We need the piece that closes the front of an ear syringe's barrel and holds its nozzle, 1,200 a year. The datum is the barrel's front face; the tube is 34 mm outside and 32 mm inside, and is joined on for good. With the piston home, an M5 nut (8 mm across flats) reaches 2.3 mm ahead of the datum and a 5 mm rod tip 3.1 mm. The nozzle's shoulder, 12.5 mm across, must stop 14 mm ahead of the datum. Behind it is an M8 x 0.75 spigot 10 mm long, with a rubber washer of 10.5 x 7 x 1.5 mm at its root. Pressure reaches 0.124 MPa, and the nozzle can be knocked with 50 N, 52 mm ahead of its shoulder. The piece is on show and must fit within 50 mm diameter.

One turned piece in free-cutting brass does the closing and the holding; at this number, bar costs less to start than forging dies. It is made in two chuckings.

The barrel enters a 34.1 mm recess, 8.2 mm deep, for soft solder. The blocked push puts 100 / (π x 34 x 8.2) = 0.11 MPa on that lap. Ahead of the seat a funnel runs from 31 to 11 mm over 4 mm, so the rod's tip has 0.9 mm to spare.

The 14 mm socket is tapped M8 x 0.75. Its mouth has a recess of 11.5 mm, 1.25 mm deep, which squeezes the washer by 0.25 / 1.5 = 17%. The nozzle's shoulder then lands on the metal rim, so tightening can't crush the rubber.

Outside, a bead and a cove lead to a 45 mm flange, and a cone runs down to the socket.

The model, in CadQuery:

```python
"""Front end. z = 0 is the barrel's front face; ahead, towards the nozzle, is -z."""

import cadquery as cq

barrel_d = 34
solder_gap = 0.05
seat_d = barrel_d + 2 * solder_gap
edge = 0.2  # broken edges
rim_d = 45
lap = 8.2  # of the soldered joint
bead_lip_d, bead_d, bead_z, bead_r, bead_ledge = 35.2, 39, 5, 3.5, 0.6
flange_from, flange_to, flange_cove, flange_round = -0.2, 2, 3.5, 0.7
front_cone_d, front_cone_h = 42, 6.5
socket_d, socket_h, socket_blend = 14, 14, 2
recess_d, recess_h = 11.5, 1.25  # shuts the washer in; the nozzle's shoulder lands on its rim
funnel_d, funnel_floor_d, funnel_h = 31, 11, 4
spigot_d = 8


def corners(*points):
    """Picks the round edges that pass through these points (r, z)."""
    return lambda e: e.geomType() == "CIRCLE" and any(
        abs(e.radius() - r) < 1e-4 and abs(e.Center().z - z) < 1e-4 for r, z in points
    )


front = (
    cq.Workplane("XZ")
    .moveTo(rim_d / 2, flange_to)
    .lineTo(rim_d / 2, flange_from)
    .lineTo(front_cone_d / 2, flange_from)
    .lineTo(socket_d / 2, -front_cone_h)
    .lineTo(socket_d / 2, -socket_h)
    .lineTo(recess_d / 2, -socket_h)
    .lineTo(recess_d / 2, recess_h - socket_h)
    .lineTo(spigot_d / 2, recess_h - socket_h)
    .lineTo(spigot_d / 2, -funnel_h)
    .lineTo(funnel_floor_d / 2, -funnel_h)
    .lineTo(funnel_d / 2, 0)
    .lineTo(seat_d / 2, 0)
    .lineTo(seat_d / 2, lap)
    .lineTo(bead_lip_d / 2, lap)
    .radiusArc((bead_d / 2, bead_z), bead_r)
    .lineTo(bead_d / 2 + bead_ledge, bead_z)
    .radiusArc((rim_d / 2, flange_to), -flange_cove)
    .close()
    .revolve(360, (0, 0, 0), (0, 1, 0))
)
front = (
    front.edges()
    .filter(corners((rim_d / 2, flange_to), (rim_d / 2, flange_from)))
    .fillet(flange_round)
)
front = front.edges().filter(corners((socket_d / 2, -front_cone_h))).fillet(socket_blend)
front = front.edges().filter(corners((socket_d / 2, -socket_h))).chamfer(edge)

result = front
```
